On each side of a mower's chassis, a hand hole in the side plate gives access to the front drive chain. It needs a lid that a mechanic can take off with one tool.

Datum: the hole's lower front corner, on the plate's inner face; x rearward, z up.
- Hole: 74 mm long, 156 mm high, corners of 16 mm radius.
- The plate is 8 mm thick, with M6 threads at −6/−10, 80/−10, 80/166 and −6/166.
- The lid lies flat on the inner face and keeps grass and grit from a greased chain. There is no oil and no pressure behind it.
- Outdoor use, with wet grass and washing.
- The same lid should serve both sides.
- 500 a year.

Nothing loads this lid but its own screws, so a flat plate of 2 mm S235 is enough. It is laser-cut with its holes and powder-coated, with no bend.

It measures 110 × 196 mm and laps the hand hole by 18 mm at the front and rear and by 20 mm above and below. That flat lap keeps the grit out. A gasket isn't needed, since no liquid stands behind it.

The four holes are 6.6 mm for M6 screws, which leaves 0.3 mm all round for the position of the threads. They sit off the hole's rounded corners, where the lap is widest. Corners of 10 mm radius spare the mechanic's hands and hold the paint.

The lid is flat and its holes go straight through, so turning it over makes it fit the other side.

CAD program (FreeCAD, mm):

```python
"""Chain cover.

x runs rearward, y to the right, z up from the ground. The hand hole's lower front corner is at x = 0, z = 124; the middle of the lid's thickness is at y = 0.
"""

import FreeCAD as App
import Part
from FreeCAD import Vector

CLEAR = {3: 3.4, 4: 4.5, 5: 5.5, 6: 6.6, 8: 9, 10: 11, 12: 12.5}  # clearance holes
FRONT_COVER, FRONT_COVER_T = [(-18, 104, 10), (92, 104, 10), (92, 300, 10), (-18, 300, 10)], 2
FRONT_COVER_BOLTS = [(-6, 114), (80, 114), (80, 290), (-6, 290)]


def slab(points, thick):
    """A plate with rounded corners, from opposite corners (x, z, radius), centred on y = 0."""
    (x0, z0, radius), (x1, z1, _) = points[0], points[2]
    plate = Part.makeBox(x1 - x0, thick, z1 - z0, Vector(x0, -thick / 2, z0))
    corners = [e for e in plate.Edges if abs(e.BoundBox.YLength - thick) < 1e-3 and e.BoundBox.XLength < 1e-3 and e.BoundBox.ZLength < 1e-3]
    return plate.makeFillet(radius, corners)


def holes(shape, places, d, reach=9):
    return shape.cut([Part.makeCylinder(d / 2, 2 * reach, Vector(x, -reach, z), Vector(0, 1, 0)) for x, z in places])


def hand_hole_cover(edge, bolts, thick):
    cover = slab(edge, thick)
    return holes(cover, bolts, CLEAR[6])


def make_chain_cover():
    return hand_hole_cover(FRONT_COVER, FRONT_COVER_BOLTS, FRONT_COVER_T)


result = make_chain_cover()
Part.show(result)
```
